- First gear of a floor robot's wheel drive, on the motor's shaft.
- Datum: the motor's mounting face, z along the shaft.
- Shaft: 2.0 mm, knurled to 2.015 near its end, reaching z 7.
- Driven gear: acetal, 45 teeth, module 0.6, 20° pressure angle, profile shift −0.3, at 17.1 mm centres, from z 2.4 to 5.4.
- The motor's boss ends at z 1.7. Its screw heads leave a circle of 12 mm free round the shaft.
- Torque 6.2 mN·m when the wheel stalls. Speed up to 5,600 rpm, both ways.
- Closed gearbox, lightly greased. No play allowed on the shaft.
- 100,000 a year.

The centre distance fixes the tooth count: 17.1 × 2 / 0.6 = 57, less 45, leaves 12 teeth. A plain 12-tooth gear would be undercut at its roots. A profile shift of +0.3 just avoids that, since (17 − 12)/17 = 0.29, and it balances the −0.3 of the driven gear.

I choose free-cutting brass, turned from bar and hobbed. A plastic pinion this small would relax on a 2 mm press fit, and it has the most tooth contacts of the train. Brass also runs well against a plastic gear.

The face is 4.5 mm wide, from z 2 to 6.5. It covers the 3 mm gear with 0.4 mm to spare below and 1.1 above, so assembly needs no fine setting. The bore is 2.0 mm and grips the knurl. A 0.2 mm chamfer leads the shaft in. Outside diameter is 8.8 mm, inside the free circle.

CAD program (CadQuery, mm):

```python
"""Wheel pinion. Here z 0 is its end toward the motor, which sits at z 2 from the motor's mounting face."""

import math
import cadquery as cq

WHEEL_MODULE, WHEEL_TEETH = 0.6, (12, 45, 12, 48)  # pinion, double gear (two of them), output
SHIFT = 0.3
BACKLASH = 0.06
PINION_FACE = 4.5
PINION_LEAD = 0.2
WHEEL_MOTOR = dict(d=24.4, length=31, boss=6.4, screws=8.5, shaft=2)  # size 370


def polar(r, angle):
    return r * math.cos(math.radians(angle)), r * math.sin(math.radians(angle))


def teeth(count, module, shift=0.0):
    """20 degree involute teeth. A pinion has a tooth at -x."""
    pressure, pitch = math.radians(20), module * count / 2
    base, root, tip = pitch * math.cos(pressure), pitch - module * (1.25 - shift), pitch + module * (1 + shift)
    involute = lambda angle: math.tan(angle) - angle
    thick = module * (math.pi / 2 + 2 * shift * math.tan(pressure)) - BACKLASH
    half = lambda r: math.degrees(thick / 2 / pitch + involute(pressure) - involute(math.acos(min(base / r, 1))))
    middle = (base + tip) / 2

    outline = cq.Workplane("XY")
    for k in range(count):
        mid = 360 * k / count + 180
        start = polar(root, mid - half(base))
        outline = outline.lineTo(*start) if k else outline.moveTo(*start)
        outline = (
            outline.lineTo(*polar(base, mid - half(base)))
            .threePointArc(polar(middle, mid - half(middle)), polar(tip, mid - half(tip)))
            .lineTo(*polar(tip, mid + half(tip)))
            .threePointArc(polar(middle, mid + half(middle)), polar(base, mid + half(base)))
            .lineTo(*polar(root, mid + half(base)))
        )
    return outline.close()


module = WHEEL_MODULE
count = WHEEL_TEETH[0]
motor = WHEEL_MOTOR

result = (
    teeth(count, module, SHIFT)
    .extrude(PINION_FACE)
    .faces("<Z")
    .workplane(origin=(0, 0, 0))
    .cskHole(motor["shaft"], motor["shaft"] + 2 * PINION_LEAD, 90)
)
```
